A motor's stator core needs a centring bore at each end, 5.5 mm deep and true to the ground bore in its middle. Please design the sheet that builds it up. We need 220,000 a year.

All positions are from the motor's axis. An end bell enters with a 101.48 mm spigot, 2 mm long. Behind it sits a plastic insulator with three ears reaching 50.55 mm out and 2.7 mm deep; one ear has a key 3 mm wide, reaching 52.15 mm out, at 180°. Four M6 screws pass on a 110 mm circle at 30°, 120°, 210° and 300°. A 3 mm spring pin in the rear bell stands at radius 56 mm, 23°, and sets that bell's angle.

The outside continues the core: 111 mm square, 124 mm across the chamfers, with 10.5 mm flutes about points on a 132 mm circle, on the diagonals. The core is welded along its outside and clamped with about 17 kN.

A stack of sheets lets this bore be ground in the same holding as the core's middle, so no separate ring adds its own error. I stamp it from the core's own 0.5 mm electrical steel; eleven sheets make 5.5 mm.

The bore is 101.5 mm once ground, which gives the spigot 0.02 mm of play. A sheet stamped at that size would leave nothing to grind, and every cut would add to the play, so the die punches the bore at 101.2 mm, for 0.15 mm of stock a side. The keyway's floor isn't ground: it is stamped 52.35 mm out, 1.6 mm behind the finished bore. Spigot and ears take 2 + 2.7 = 4.7 mm of the depth, so they don't touch.

A keyway 3.4 mm wide and 1.6 mm deep clocks the insulator. A 3.3 mm hole takes the bell's pin. The same sheet serves both ends.

Screw holes are 6.6 mm. Only 55 − 3.3 − 50.75 = 0.95 mm of steel is left between each and the ground bore. That is the weakest spot, and it relies on the sheets being welded and clamped together. Two small grooves in each flat keep the weld seams below the surface.

CAD program (build123d, mm):

```python
"""Register lamination. The sheets at each end of the stack, whose bore takes a bell's spigot and an insulator's ears, and clocks both."""

from math import cos, radians, sin
from build123d import *

FRAME = 111
MOUNT_PCD = 132
ACROSS_CHAMFERS, FLUTE_R, EDGE_R = 124, 10.5, 2
TIE_PCD, TIE_ANGLE, TIE_HOLE = 110, 30, 6.6
SEAMS_X, SEAM_R = (-12, 17), 0.8  # grooves for the core's welds
REGISTER_D = 101.5  # once ground
REGISTER_STOCK = 0.15  # a side, ground off in the welded core
SHEET = 0.5
KEYWAY_W, KEYWAY_H, KEYWAY_ANGLE = 3.4, 1.6, 180  # in the registers, for the insulators
DOWEL_HOLE = 3.3
DOWEL_R, DOWEL_ANGLE = 56, 23
COVER_ANGLE = 60
COVER_INSET = 0.5
COVER_BORE_D = 8.5


def polar(radius, angle):
    return radius * cos(radians(angle)), radius * sin(radians(angle))


MOUNT_HOLES = [polar(MOUNT_PCD / 2, 45 + 90 * k) for k in range(4)]
TIE_HOLES = [polar(TIE_PCD / 2, TIE_ANGLE + 90 * k) for k in range(4)]
COVER_HOLES = [polar(TIE_PCD / 2, COVER_ANGLE + 90 * k) for k in range(4)]
DOWEL_PLACE = polar(DOWEL_R, DOWEL_ANGLE)


def body_outline(inset=0.0, bosses=False):
    """The body's section: a chamfered square, fluted behind each mounting hole."""
    with BuildSketch() as outline:
        Rectangle(FRAME - 2 * inset, FRAME - 2 * inset)
        Rectangle(ACROSS_CHAMFERS - 2 * inset, ACROSS_CHAMFERS - 2 * inset, rotation=45, mode=Mode.INTERSECT)
        with Locations(MOUNT_HOLES):
            Circle(FLUTE_R + inset, mode=Mode.SUBTRACT)
        if bosses:
            with Locations(COVER_HOLES):
                Circle(COVER_BORE_D / 2 + inset - COVER_INSET, mode=Mode.SUBTRACT)
        fillet(outline.vertices(), EDGE_R)
    return outline.sketch


def lamination_outline():
    """The body's section with two weld grooves in each flat."""
    with BuildSketch() as outline:
        add(body_outline())
        with PolarLocations(0, 4), Locations([(x, -FRAME / 2) for x in SEAMS_X]):
            Circle(SEAM_R, mode=Mode.SUBTRACT)
    return outline.sketch


def register_keyway(play=0.0):
    """The keyway in a register or, smaller by play, the insulator's key"""
    with BuildSketch() as keyway:
        with Locations(Rot(Z=KEYWAY_ANGLE) * Pos(REGISTER_D / 2, 0)):
            RectangleRounded(2 * (KEYWAY_H - play), KEYWAY_W - 2 * play, 0.6)
    return keyway.sketch


with BuildPart() as lamination:
    with BuildSketch():
        add(lamination_outline())
        with Locations(TIE_HOLES):
            Circle(TIE_HOLE / 2, mode=Mode.SUBTRACT)
        Circle(REGISTER_D / 2 - REGISTER_STOCK, mode=Mode.SUBTRACT)
        add(register_keyway(), mode=Mode.SUBTRACT)
        with Locations(DOWEL_PLACE):
            Circle(DOWEL_HOLE / 2, mode=Mode.SUBTRACT)
    extrude(amount=SHEET)

result = lamination.part
```
